A table-top humanoid's arm hangs on a shoulder servo, and this part holds that servo's outer end and forms the side of the chest. 1,000 are needed a year.

Datum: x = 0 at the chest's side, positive outward; y = 0 mid-depth; z = 0 at the pelvis top; mm.

- Servo: shaft along x at z = 46, case hanging down, 20 wide. Its outer end has M2 threads at y = ±7, z = 26 and 19. A turning disc, 19.5 across, starts 1.5 beyond that end. A stay holds the inner end, 41 further in.
- Deck above: top at z = 60.32; tabs inside the chest with M2.5 threads at y = ±16.5, z = 51.82.
- Pelvis below: 2.9 holes at x = -9.5, y = ±12; screws come from underneath.
- Loads: 23 N fore and aft at the hand, 210 out; 2.45 N m about the shaft.

The hand's push is levered over the stay that holds the servo's other end. It reaches the plate as 23 N × (210 + 41) / 41 = 141 N along its own plane, where thin sheet is strong. So 1.5 mm 5052 aluminium is enough, laser-cut with a single fold.

The plate is 44 mm wide. Four M2 clearance holes take the servo, and a 21 mm opening lets its disc turn with 0.75 mm to spare all round. Two holes near the top take the deck's screws. The top edge rises as an ear to 69.5 mm.

At the bottom a foot 34 mm wide turns in under the chest. Its two 4.2 mm holes are for clinched nuts, since the screws come up from below and the servo hides the inside. Slits at both ends of the fold keep the sheet from tearing there.

The model, in build123d:

```python
"""Chest side. Its outer face is x = 0; the foot turns in under the chest."""

import math
from build123d import *

HEIGHT = 378.35
HEAD_RISE = 52.53  # neck horn to the tips of the ears
T = 1.5
BEND = 2 * T
M2_CLEAR = 2.2
M25_CLEAR = 2.9  # medium fit, for screws that lie across bends
CLINCH_HOLE = 4.2
MOUNT_NEAR, MOUNT_FAR, MOUNT_Y = 20, 27, 7
MOUNTS = [(x, y) for x in (MOUNT_NEAR, MOUNT_FAR) for y in (-MOUNT_Y, MOUNT_Y)]
DISC_D = 19.5
DISC_ROOM = DISC_D + 1.5
WAIST_Z = 264
NECK_Z = HEIGHT - HEAD_RISE
DECK = NECK_Z - T - WAIST_Z
CHEST_X = 53
EAR_TOP = 69.5
CHEST_Y = 22
SHOULDER_RISE = 46
DECK_TAB = (16.5, DECK - 8.5)  # y and z of the screws in the side plates
FOOT_SCREW = (43.5, 12)  # side plates to pelvis
X = Vector(1, 0, 0)
Z = Vector(0, 0, 1)


def sin(degrees):
    return math.sin(math.radians(degrees))


def cos(degrees):
    return math.cos(math.radians(degrees))


def at_x(x):
    return Plane.YZ.offset(x)


def at_z(z):
    return Plane.XY.offset(z)


def pair(x, y):
    return [(-x, y), (x, y)]


def both_sides(half):
    """A whole outline from its right half."""
    return half + [(-c[0], *c[1:]) for c in reversed(half)]


def outline(corners, mode=Mode.ADD):
    """A polygon in the open sketch; a corner's third number is its radius."""
    with BuildSketch() as drawn:
        Polygon(*[c[:2] for c in corners], align=None)
        for x, y, radius in (c for c in corners if len(c) == 3):
            fillet(drawn.vertices().sort_by_distance((x, y, 0))[0], radius)
    add(drawn.sketch, mode=mode)


def holes(points, d):
    with Locations(*points):
        Circle(d / 2, mode=Mode.SUBTRACT)


def setback(angle, t=T):
    """From the sharp outer corner to where a bend of that angle begins."""
    return 2 * t * sin(angle / 2) / cos(angle / 2)


def bend(start, end, one, other, t=T):
    """The bend along the outer corner from start to end, between two walls that run off along one and other."""
    along, angle = Vector(end) - Vector(start), 180 - one.get_angle(other)
    inward = (other - one * other.dot(one)).normalized()
    edge = Vector(start) + one * setback(angle, t)
    with BuildSketch(Plane(edge, along, along.cross(inward))) as section:
        Rectangle(along.length, t, align=Align.MIN)
    revolve(section.sketch, Axis(edge + inward * 2 * t, inward.cross(one)), angle)


def bend_room(x0, x1, edge):
    """Sets a wall's edge back for a bend from x0 to x1, with a round-ended relief on each side."""
    with Locations(((x0 + x1) / 2, edge)):
        Rectangle(x1 - x0, 2 * BEND, mode=Mode.SUBTRACT)
    with Locations((x0 - T / 2, edge), (x1 + T / 2, edge)):  # without these slits the sheet tears
        SlotOverall(2 * (BEND + T), T, rotation=90, mode=Mode.SUBTRACT)


foot_y, foot_end = FOOT_SCREW[1] + 5, FOOT_SCREW[0] - CHEST_X - 5
with BuildPart() as part:
    with BuildSketch(at_x(0)):
        outline(both_sides([(CHEST_Y, 0, 1.5), (CHEST_Y, DECK, 3), (13, EAR_TOP, 3)]))
        bend_room(-foot_y, foot_y, 0)
        holes([(0, SHOULDER_RISE)], DISC_ROOM)
        holes([(y, SHOULDER_RISE - x) for x, y in MOUNTS], M2_CLEAR)
        holes(pair(*DECK_TAB), M25_CLEAR)
    extrude(amount=-T)
    bend((0, -foot_y, 0), (0, foot_y, 0), Z, -X)
    with BuildSketch(at_z(0)):
        outline([(-BEND, -foot_y), (-BEND, foot_y), (foot_end, foot_y, 2), (foot_end, -foot_y, 2)])
        holes([(FOOT_SCREW[0] - CHEST_X, y) for y in (-FOOT_SCREW[1], FOOT_SCREW[1])], CLINCH_HOLE)
    extrude(amount=T)

result = part.part
```
